- Holds the hinge of a folding drone arm, and stops the arm when open and when folded 45° to either side.
- Datum: hinge axis, on the lower frame plate's top face; x outward, z up.
- Arm's hinge block: 35.8 mm tall over its bushes, centred at z = 30, 34 wide, on an 8 mm pin. Its heel lands on a stop 19 mm behind the axis.
- Upper frame plate's underside at z = 8. M4 screws at (-14, ±24) and (12, ±24); 4 mm spring pins at (13, ±13).
- A 6 mm lock pin slides upright at x = -14. Its 9 mm collar comes up to z = 6, and to 7.5 with wear.
- Above the plates, a housing rib stands 32 mm from the axis, square to a line 45° off straight back. It may be on either side.
- Load: 74 N upward, 480 mm out. Outdoors.
- 400 a year.

Thrust makes 74 × 0.48 = 35.5 N m at the hinge. A fork holds the pin at both ends, in a 12 mm base and a 6 mm upper cheek. Their middles are 45 mm apart, so the pin pushes with about 0.8 kN.

The 13 mm back wall carries the cheek's share down, at about 40 MPa at its foot. A 20 mm lightening hole makes that some 75 MPa beside the hole, still modest for 7075-T6 under repeated load. The wall's front face serves as the stop. The gap is 36 mm, 0.2 over the hinge block.

The wall's rear corners are bevelled at 45°. Square corners would run into the housing rib; the bevels clear it by 1.6 mm. Both sides are alike, so one part suits every corner.

An 8 mm flange fills the space between the plates. The lock pin's collar has a 9.2 mm bore, 7.5 deep, and the 6 mm hole above guides the pin. All this is milled from solid: 400 a year repays no forging die.

The model, in OpenSCAD:

```openscad
// Arm fork.

$fn = 96;

ARM_Z = 306;
EDGE = 0.4;  // lead-in and broken edge
CLEAR = 4.5;  // ISO 273 hole, M4
PLATE_T = 2;
FRAME_GAP = 8;
LOWER_Z = 274;
FORK_Z = LOWER_Z + PLATE_T;
PIN_D = 8;
FORK_BASE = 12;
FORK_GAP = 36;
FORK_CHEEK = 6;
FORK_H = FORK_BASE + FORK_GAP + FORK_CHEEK;
FORK_WALL = 19;  // the back wall's two faces; the front one is the arm's stop
FORK_BACK = 32;
FORK_HALF = 19;
FORK_HEEL = 11;
FORK_NOSE = 12;
FORK_BOLT_X = [-14, 12];
FORK_BOLT_Y = 24;
FORK_EAR = 6;
FORK_BOLTS = [for (x = FORK_BOLT_X, s = [1, -1]) [x, s * FORK_BOLT_Y]];
DOWEL_D = 4;
DOWELS = [[13, 13], [13, -13]];  // spring pins: they line up the fork with the frame plates, and pass the arm's moment to them; their slots lie along the arm
FORK_ROOT_R = 1;
FORK_WINDOW = 14;
FORK_WINDOWS = [[-1, 21.5], [-1, -21.5]];  // lightening holes in the flange
FORK_EYE = 20;
LATCH_R = 14;
LATCH_D = 6;
LATCH_BORE = 9.2;
LATCH_BORE_UP = 7.5;
eps = 0.01;

function polar(r, angle) = [r * cos(angle), r * sin(angle)];

// The arm fork above its flange, seen from above.
module fork_outline() {
    shoulder = -FORK_BACK + FORK_HALF - FORK_HEEL;
    polygon([
        for (a = [-69:3:69]) polar(FORK_NOSE, a),
        [-FORK_WALL, FORK_HALF],
        [shoulder, FORK_HALF],
        [-FORK_BACK, FORK_HEEL],
        [-FORK_BACK, -FORK_HEEL],
        [shoulder, -FORK_HALF],
        [-FORK_WALL, -FORK_HALF]
    ]);
}

module fork_flange() {
    half = [
        [FORK_BOLT_X[1] + FORK_EAR, FORK_BOLT_Y + FORK_EAR],
        [FORK_BOLT_X[0] - FORK_EAR, FORK_BOLT_Y + FORK_EAR],
        [-FORK_BACK, FORK_HEEL + 5]
    ];
    offset(r = FORK_EAR - 1)
        offset(delta = -(FORK_EAR - 1))
            polygon([
                each half,
                for (i = [2:-1:0]) [half[i][0], -half[i][1]]
            ]);
}

// Holes up from the bottom face.
module holes(places, d, h) {
    for (p = places)
        translate([p[0], p[1], -eps])
            cylinder(d = d, h = h + eps);
}

difference() {
    union() {
        linear_extrude(FRAME_GAP) fork_flange();
        linear_extrude(FORK_H) fork_outline();
    }

    // gap for the arm
    rotate([90, 0, 0])
        linear_extrude(2 * FORK_BOLT_Y, center = true)
            translate([-FORK_WALL, FORK_BASE])
                offset(r = FORK_ROOT_R)
                    offset(delta = -FORK_ROOT_R)
                        square([2 * FORK_BACK, FORK_GAP]);

    // eye in the back wall
    translate([-FORK_WALL + eps, 0, ARM_Z - FORK_Z])
        rotate([0, -90, 0])
            cylinder(d = FORK_EYE, h = FORK_BACK);

    // pin hole and its lead-in
    holes([[0, 0]], PIN_D, FORK_H + eps);
    translate([0, 0, FORK_H - EDGE])
        cylinder(r1 = PIN_D / 2, r2 = PIN_D / 2 + EDGE + eps, h = EDGE + eps);

    holes(FORK_BOLTS, CLEAR, FRAME_GAP + eps);
    holes(DOWELS, DOWEL_D, FRAME_GAP + eps);
    holes(FORK_WINDOWS, FORK_WINDOW, FRAME_GAP + eps);

    // latch
    holes([[-LATCH_R, 0]], LATCH_D, FORK_BASE + 1);
    holes([[-LATCH_R, 0]], LATCH_BORE, LATCH_BORE_UP);
}
```
